Carry a submarine's drive motor, two steering servos and equipment tray on four M4 standoffs, inside the dry hull.

Datum: motor axis and standoff ends. The standoffs are 35 mm to each side, 12 above and 21 below. The motor's face (13 mm pilot, two M3 holes 25 mm apart, level) lies 1.5 to 2.5 mm ahead.

Servo outputs stand upright 49 mm aft, 16 to each side. Cases are 40.4 × 20 mm, reaching 10.1 aft of the output, where the lead leaves. Their grommets rest 26.5 above the axis; M3 screws sit 34.85 ahead and 14.65 aft, 5 to either side.

The tray's girders, outer faces 42.1 off centre, take M3 bolts 23 and 48 ahead, 17 below. Its plate, 2.5 to 5 below, ends 15 ahead.

Stay within 53 mm radius, 70 aft and there 31.5 to each side. Removed, 1.9 kg hangs 240 ahead. 3,000 yearly.

Motor face, servo seat and girder faces lie in three directions, so one folded sheet can serve all. I take 2 mm aluminium 5052, which bends without cracking at 2 mm inside radius.

The flat web carries the motor in a 13.2 mm hole and bolts to the standoffs. A shelf, 62 mm wide, folds aft at 26.5 mm height. Its two windows are 41.4 × 21 mm, with a notch aft for each lead, so a servo drops in from above with its cable on.

Two cheeks fold forward against the girders, 42.05 mm from centre. Ahead they are 20 mm high, to pass 2 mm under the tray's plate; behind it they rise to stiffen the web.

When the chassis hangs free, each cheek carries 9.3 N × 225 mm = 2,100 N·mm at the tray's end. Over 2 × 20²/6 = 133 mm³ that is 16 MPa. The web bends between cheek and standoff, at an estimated 35 MPa, still far below yield.

CAD program (CadQuery, mm):

```python
"""Drive bracket. A web for the motor, with a shelf bent aft for the servos and two cheeks bent forward for the tray's girders.

X runs aft, and the standoffs end at X = 475. Y runs to starboard and Z up, both from the motor's axis.
"""

import cadquery as cq

STEER_X = 524
STEER_Y = 16
TRAY_HALF = 56
TRAY_X1 = 460
GIRDER_Y = 41
GIRDER_T = 2.2
BRACKET_X, BRACKET_T = 475, 2  # aft face of its web
SHELF_HALF, SHELF_X, SHOULDER_Z = 31, 544, 19
CHEEK_X, CHEEK_Y, CHEEK_ZS = 421, GIRDER_Y + GIRDER_T / 2 - 0.05, (-27, -7)  # inner face
CHEEK_BOLTS = [(x, sum(CHEEK_ZS) / 2) for x in (427, 452)]
CHEEK_LINE = [*[(CHEEK_X, z) for z in CHEEK_ZS], (TRAY_X1, CHEEK_ZS[1]), (TRAY_X1 + 5, SHOULDER_Z)]  # behind the tray it rises past the upper standoff
STANDOFFS = [(y, z) for z in (12, -21) for y in (-35, 35)]
MOTOR_X = BRACKET_X - BRACKET_T
MOTOR_SCREW_Y = 12.5
MOTOR_PILOT_D = 13
SERVO_Z, SERVO_L, SERVO_W, SERVO_NOSE = 28, 40.4, 20, 10.1  # standard servo
GROMMET_T = 1.5
SHELF_Z = SERVO_Z - GROMMET_T
SERVO_HOLES = [(STEER_X + x, side * STEER_Y + y) for side in (-1, 1) for x in (-34.85, 14.65) for y in (-5, 5)]


def both_sides(points):
    """A half outline with its mirror image."""
    return [*points, *[(-u, v) for u, v in reversed(points)]]


def servo_window(side):
    """The opening for a servo's case, with the notch that passes its lead."""
    aft, half = STEER_X + SERVO_NOSE + 0.5, SERVO_W / 2 + 0.5
    return [(x, side * STEER_Y - y) for y, x in both_sides([(half, aft - SERVO_L - 1), (half, aft), (1.8, aft), (1.8, aft + 2)])]


t = BRACKET_T

# shelf, bent aft from the top of the web
shelf = (
    cq.Workplane("XZ", origin=(0, SHELF_HALF, 0))
    .polyline([
        (MOTOR_X, SHOULDER_Z),
        (BRACKET_X, SHOULDER_Z),
        (BRACKET_X, SHELF_Z - t),
        (SHELF_X, SHELF_Z - t),
        (SHELF_X, SHELF_Z),
        (MOTOR_X, SHELF_Z),
    ])
    .close()
    .extrude(2 * SHELF_HALF)
    .edges(cq.selectors.NearestToPointSelector((BRACKET_X, 0, SHELF_Z - t)))
    .fillet(t)
    .edges("|Y and <X and >Z")
    .fillet(2 * t)
)

# web and cheeks
cheeks = (
    cq.Workplane("XY", origin=(0, 0, CHEEK_ZS[0]))
    .polyline([
        (CHEEK_X, -CHEEK_Y - t),
        (BRACKET_X, -CHEEK_Y - t),
        (BRACKET_X, CHEEK_Y + t),
        (CHEEK_X, CHEEK_Y + t),
        (CHEEK_X, CHEEK_Y),
        (MOTOR_X, CHEEK_Y),
        (MOTOR_X, -CHEEK_Y),
        (CHEEK_X, -CHEEK_Y),
    ])
    .close()
    .extrude(SHOULDER_Z - CHEEK_ZS[0])
    .edges("|Z and >>X[-2]")
    .fillet(t)
    .edges("|Z and >X")
    .fillet(2 * t)
)
above_cheeks = (
    cq.Workplane("XZ", origin=(0, TRAY_HALF, 0))
    .polyline([*CHEEK_LINE[1:], (CHEEK_X, SHOULDER_Z)])
    .close()
    .extrude(2 * TRAY_HALF)
)
cheek_holes = (
    cq.Workplane("XZ", origin=(0, TRAY_HALF, 0))
    .pushPoints(CHEEK_BOLTS)
    .circle(1.7)
    .extrude(2 * TRAY_HALF)
)

# motor pilot, motor screws and standoffs
web_holes = (
    cq.Workplane("YZ", origin=(MOTOR_X, 0, 0))
    .circle(MOTOR_PILOT_D / 2 + 0.1)
    .pushPoints([(-MOTOR_SCREW_Y, 0), (MOTOR_SCREW_Y, 0)])
    .circle(1.7)
    .pushPoints(STANDOFFS)
    .circle(2.25)
    .extrude(t)
)

# servo windows and screws
servo_openings = (
    cq.Workplane("XY", origin=(0, 0, SHELF_Z))
    .polyline(servo_window(-1))
    .close()
    .polyline(servo_window(1))
    .close()
    .pushPoints(SERVO_HOLES)
    .circle(1.7)
    .extrude(-t)
)

result = (
    cheeks.cut(above_cheeks)
    .union(shelf)
    .cut(cheek_holes)
    .cut(web_holes)
    .cut(servo_openings)
)
```
